The empty vehicle is lifted by four bought load rings on its sides. Each ring needs something solid behind the thin rim to screw into. Quantity: 80 a year.

Take the ring's axis and the rim's outer face as datum. The rim is 5 mm thick, with a 31 mm hole for the ring's stem. The ring has a 70 mm base and an M30 stem 50 mm long. The deck's underside is 55 mm above the axis, and a module seat lies 37.5 mm below it. A frame rib faces you 240 mm in from the datum. A 5 mm skirt stands 70 to 75 mm in, and will be notched to suit your part. Two diagonal rings may carry everything, so allow 51 kN upward, acting 26 mm outside the rim.

The pull tries to lever the thread out of the side, so the part has to reach deep into the frame. A bar of 90 mm square S355 fills the 92.5 mm between deck and seat with 2.5 mm to spare. It runs 235 mm from the rim's inner face to the rib. There it can be welded to deck, rib, skirt and rim.

The M30 thread is 55 mm deep. Of the stem, 45 mm engages, or 1.5 diameters. The axis sits 10 mm below the bar's middle, because the deck sets its height. That still leaves 20 mm of steel under the thread.

Bending is worst near the skirt, where the drilled hole ends: 51 kN × 96 mm gives about 42 MPa. The bar is sawn to length and tapped through the rim's hole after welding, so that heat can't spoil the thread.

CAD program (CadQuery, mm):

```python
"""Lifting boss."""

import cadquery as cq

PITCH = {3: 0.5, 4: 0.7, 5: 0.8, 6: 1, 8: 1.25, 12: 1.75, 16: 2, 20: 2.5, 30: 3.5}
DECK_W = 2500
DECK_TOP, DECK_T = 800, 15
DECK_UNDER = DECK_TOP - DECK_T
RIM_INSET = 10
RIM_T = 5
RIM_X = DECK_W / 2 - RIM_INSET
LIFT_Z = 730
LIFT_THREAD = 30
LIFT_THREAD_DEPTH = 55
LIFT_BOSS = 90
WEB_T = 20
SEAT_RIB_X = 990
LIFT_BOSS_L = RIM_X - RIM_T - SEAT_RIB_X - WEB_T / 2


def blind_threads(plane, size, depth):
    """Tapped holes from the workplane's points, drilled three pitches deeper."""
    drill = round(size - PITCH[size], 1)
    return plane.cboreHole(drill, size, depth, depth + 3 * PITCH[size])


def make_lifting_boss():
    """On the ring's axis, y up and z pointing out; z = 0 is the rim's inner face, 5 mm in from the datum.

    Welded to deck and rib before the module seat goes in, then to the skirt's notch and the rim before the space between those two is closed from below.
    """
    top = DECK_UNDER - LIFT_Z
    boss = (
        cq.Workplane("XY")
        .center(0, top - LIFT_BOSS / 2)
        .rect(LIFT_BOSS, LIFT_BOSS)
        .extrude(-LIFT_BOSS_L)
    )
    face = boss.faces(">Z").workplane(origin=(0, 0, 0))
    return blind_threads(face, LIFT_THREAD, LIFT_THREAD_DEPTH)


result = make_lifting_boss()
```
